A haptic glove's power switch sits on a circuit board behind the cover's side wall. The wearer needs something to push from outside. Datum: the centre of the switch's knob at mid-travel, and the switch's front face.

1. The knob is 1.3 mm wide along its travel and 0.8 mm high, stands 1.55 mm out of the face and slides 1.5 mm in all.
2. The cover's wall is 1.2 mm thick, with its inner face 3.8 mm from the switch. Toward the wrist and the top it slants in, to 3.2 mm from the switch at a point 4 mm along and 2.8 mm up from the datum. Its window is 5.6 mm long and 4.5 mm high, with 0.5 mm corner radii, centred on the datum.
3. The board's top lies 0.7 mm below the datum and runs 0.8 mm past the switch's face.
4. The piece is put into the cover from inside. The cover then comes straight down over the board, and the piece must find the knob unseen.
5. It must stand at least 2 mm proud and never fall out.
6. 150 a year.

The cap has to pass the window, stay behind it and drop onto the knob blind. It is powder-printed PA12, since a piece this small needs no tool.

The button is 3.6 x 4 mm. That leaves 0.25 mm above and below in the window, and 0.1 mm at either end once the cap's 1.8 mm of travel is counted. It ends 2.5 mm proud of the wall, with its outer edges chamfered.

A 1 mm flange of 6.6 x 5.6 mm sits behind the wall. It is larger than the window both ways, so the cap can't come out.

Behind the flange a fork takes the knob in a 1.6 mm slot, with 0.15 mm of play a side, so the cap moves 1.8 mm for the knob's 1.5 mm. The slot is open below and widens to 2.2 mm at its mouth, which guides it over a knob up to 0.45 mm off as the cover comes down. The cap can slide 1 mm either way in the window and the knob 0.75 mm, so the knob is first pushed to one end and the cap held by its button at the same end. They are then 0.25 mm apart. The fork ends 0.4 mm below the knob's centre, 0.3 mm clear of the board.

The slot's width allows for powder printing, which holds about 0.2 mm. A 1.4 mm slot could come out at 1.2 mm, and wouldn't go over the 1.3 mm knob; the 1.6 mm slot comes out at 1.4 mm or more. Even a slot that comes out at 1.8 mm needs 2 mm of movement from the cap, which the window just gives.

CAD program (CadQuery, mm):

```python
"""Switch cap."""

import cadquery as cq

LEAD_IN = 0.3
KNOB = (1.3, 1.55, 0.8)
FORK_PLAY = 0.15  # a side: the slot may print 0.2 narrower and must still pass the knob
CAP, CAP_FLANGE, CAP_Y = (3.6, 4), (6.6, 5.6), (41.4, 43.4, 44.4, 48.7)


def both_sides(half):
    """A symmetric outline from its half on the positive side."""
    return [*half, *((-y, z) for y, z in reversed(half) if y)]


def make_switch_cap():
    """Goes into the wrist cover from inside and stands proud of it.

    x and z count from the knob's centre at mid-travel, y outward from the middle of the hand: the switch's front face is at y = 41.2.
    """
    fork, flange, wall, end = CAP_Y
    part = (
        cq.Workplane("XZ", origin=(0, end, 0))
        .rect(*CAP)
        .extrude(end - wall)
        .edges("|Y")
        .fillet(0.5)
        .faces(">Y")
        .edges()
        .chamfer(LEAD_IN)
    )
    part = part.union(
        cq.Workplane("XZ", origin=(0, wall, 0)).rect(*CAP_FLANGE).extrude(wall - flange)
    )
    part = part.union(
        cq.Workplane("XZ", origin=(0, flange, 0))
        .moveTo(0, -KNOB[2] / 2)
        .rect(CAP[0], (CAP[1] + KNOB[2]) / 2, centered=(True, False))
        .extrude(flange - fork)
    )
    slot = KNOB[0] / 2 + FORK_PLAY
    return part.cut(
        cq.Workplane("XZ", origin=(0, flange, 0))
        .polyline(both_sides([(slot, KNOB[2]), (slot, 0), (slot + LEAD_IN, -KNOB[2] / 2)]))
        .close()
        .extrude(flange - fork)
    )


result = make_switch_cap()
```
